For readings with light below 420 nm blocked, a spectrophotometer swings a glass filter (12.5 mm across, 1 mm thick, 0.3 g) into a beam up to 7 mm wide; this part, 1,000 a year, carries the glass. Looking along the light, its shaft lies 15.5 mm right of the beam and 45 mm above it, and it turns 21°, from 2° outside the vertical to the beam, between fixed 1.5 mm pins, one 15.5 mm right and 15.5 mm up, the other straight above the beam at 19 mm. The shaft is 2 mm thick with flats 1.4 mm apart, level at mid-swing, and has a shoulder 4.5 mm from a circuit board's face, which looks toward the lamp and ends 13 mm above the beam; near the beam a second paddle sweeps the space beyond 3 mm from that face, and the actuator's magnet holds each end with only 0.3 N mm.

With 0.3 N mm to hold it, the paddle must be light, so it is a plate of black polycarbonate 1.5 mm thick, moulded flat. Even 1 g hung wholly at the disc gives 0.01 N x 15.5 mm = 0.15 N mm. The disc is 15.4 mm across. Its seat, 12.7 mm wide and 0.5 mm deep, takes the filter over an 11 mm opening, which clears the beam by 2 mm all round. At rest the disc's edge stands 17.4 - 7.7 = 9.7 mm from the beam's axis. The arm is cranked to one side and 3.7 mm wide, so that its two edges meet the two pins exactly at the ends of the swing. A hub 4 mm long rests on the shaft's shoulder, which keeps the plate 0.5 mm off the board and 1 mm from the other paddle. The flats in its hole are turned 8.5° from square to the arm, to suit the shaft.

The part in OpenSCAD (millimetres):

```openscad
// Filter paddle. The origin is on the shaft's axis, at the plate's face toward the board;
// Y points up and Z toward the lamp. Names in _z are heights from 86 below the beam.

$fn = 96;

eps = 0.01;

beam_z = 86;
glue_gap = 0.06;
seat_gap = 0.2;
axle_y = 15.5;
axle_z = 131;
axle_d = 2;
axle_flat = 0.7;
paddle_d = 15.4;
paddle_t = 1.5;
hub_d = 5;
hub_l = 4;
filter_d = 12.5;
recess = 0.5;
paddle_l = norm([axle_y, axle_z - beam_z]);
paddle_rest = 2;
paddle_in = atan2(axle_y, axle_z - beam_z);
flat_turn = (paddle_in - paddle_rest) / 2;  // of the shaft's flats in the hub: the stroke lies evenly about the solenoid's dead centre
rest_pin_z = 101.5;
beam_pin_z = 105;
pin_d = 1.5;

function across(y, z, angle) = (y - axle_y) * cos(angle) + (z - axle_z) * sin(angle);

// Two flats, so that the solenoid is the same either way up.
module hub_hole() {
    intersection() {
        circle(d = axle_d + glue_gap);
        rotate(flat_turn)
            square([2 * axle_d, 2 * axle_flat + glue_gap], center = true);
    }
}

// Its cranked arm lies against the outer pin at rest, and against the middle pin in the beam.
// The children are its windows.
module paddle() {
    outer = across(axle_y, rest_pin_z, paddle_rest) - pin_d / 2;
    inner = across(0, beam_pin_z, -paddle_in) + pin_d / 2;

    difference() {
        union() {
            linear_extrude(paddle_t) {
                polygon([
                    [-1.8, 0], [inner, -18], [inner, 4 - paddle_l],
                    [outer, 4 - paddle_l], [outer, -19], [1.8, 0]
                ]);
                translate([0, -paddle_l])
                    circle(d = paddle_d);
            }
            cylinder(d = hub_d, h = hub_l);
        }
        translate([0, 0, -eps])
            linear_extrude(hub_l + 2 * eps)
                hub_hole();
        children();
    }
}

module filter_seat() {
    translate([0, -paddle_l, -eps])
        cylinder(d = filter_d + seat_gap, h = recess + eps);
}

paddle() {
    filter_seat();
    translate([0, -paddle_l, -eps])
        cylinder(d = filter_d - 1.5, h = paddle_t + 2 * eps);
}
```
